- Swivel pin of a rover's single castor. It turns with the fork, endlessly and freely.
- Datum: lower face of the lower bearing, on the swivel axis.
- Bearings: two 6004 (20 x 42 x 12 mm) with a 10 mm spacer, 34 mm in all. The head round them leaves room up to 40 mm above the datum.
- Directly below the datum is a 3 mm floor with a 37 mm hole; the pin goes down through it from above, while its bearings stay above the floor.
- The fork's crown, 5 mm aluminium with an 11 mm hole, has its top face 8 mm below the datum. It must come off for repair.
- The wheel touches the road 284 mm below the datum and 80 mm off the axis.
- Loads there: 300 N upward in a shock, with 100 N sideways.
- Wet roads, grit. 100 a year.

At the lower bearing the loads make 300 x 0.08 = 24 N m and 100 x 0.284 = 28 N m, at right angles: 37 N m together. The bearing sets the diameter at 20 mm, and an M10 thread from below hollows it there, which leaves about 50 MPa. Turned C45 takes that easily, and zinc plating keeps off rust.

A 25 mm collar, 3 mm long, bears on the inner ring alone and passes the floor. Below it a 34 mm flange, 5 mm thick, gives the fork a broad seat and still goes through the 37 mm hole. One M10 screw from below holds the crown. Its thread is secured with threadlocker, and a round pin that runs freely would turn with the screw once the clamping force is gone, so the crown could not come off. A 4 x 8 mm steel dowel, pressed 4 mm deep into the flange's underside, therefore reaches into the crown, and the fork holds the pin. Should the threadlocker grip with 25 N m, the dowel, 11 mm off the axis, takes 2.3 kN, or 180 MPa in shear, which steel bears. There it clears the 17.5 mm button head of the screw, and the drill's point ends under the collar; further out it would break through the flange. The crown's designer is asked for a 4.5 mm hole to match, 11 mm off the axis.

The seat is 20.01 mm, a light press for the inner rings. A groove 34 mm up takes a standard circlip that shuts the stack, and the pin ends at 38 mm, inside the head's room.

The model, in CadQuery:

```python
"""Castor stem."""

import cadquery as cq

PLATE = 3
LEAD_IN = 0.5
PITCH = {3: 0.5, 4: 0.7, 5: 0.8, 6: 1, 8: 1.25, 10: 1.5}
TAIL_Z = 281
JOURNAL = 20
BEARING_W = 12
SPACER_L = 10
COLLAR_D = 25
PAIR_L = 2 * BEARING_W + SPACER_L
SHAFT_GROOVE = (19, 1.3)
FORK_TOP = 276
HEAD_Z = TAIL_Z + PLATE

SEAT_FIT = JOURNAL + 0.01
STEM_STEPS = (FORK_TOP - HEAD_Z, (34, -3), (COLLAR_D, 0), (SEAT_FIT, PAIR_L + 4))
THREAD_DEPTH = 18
DOWEL_D, DOWEL_DEEP, DOWEL_X = 4, 4, 11  # lets the fork hold the pin while its screw is undone
DOWEL_PRESS = DOWEL_D - 0.01


def tap_drill(d):
    return round(d - PITCH[d] + 0.01, 1)


def boss(d, z0, z1, x=0):
    return cq.Workplane("XY", origin=(x, 0, z0)).circle(d / 2).extrude(z1 - z0)


def tapped(d, depth, z):
    """A blind thread going up from z, drilled three pitches deeper."""
    return boss(d, z, z + depth).union(boss(tap_drill(d), z, z + depth + 3 * PITCH[d]))


bottom, (flange_d, flange_top), (collar_d, collar_top), (seat_d, top) = STEM_STEPS

flange = boss(flange_d, bottom, flange_top).edges("%CIRCLE").chamfer(LEAD_IN)
collar = boss(collar_d, flange_top, collar_top).faces(">Z").edges().chamfer(LEAD_IN)
journal = boss(seat_d, collar_top, top).faces(">Z").edges().chamfer(LEAD_IN)

groove_d, groove_w = SHAFT_GROOVE
groove = (
    cq.Workplane("XY", origin=(0, 0, PAIR_L))
    .circle(COLLAR_D / 2)
    .circle(groove_d / 2)
    .extrude(groove_w)
)

stem = (
    flange.union(collar)
    .union(journal)
    .cut(groove)
    .cut(tapped(10, THREAD_DEPTH, bottom))
    .cut(boss(DOWEL_PRESS, bottom, bottom + DOWEL_DEEP, DOWEL_X))
)

result = stem
```
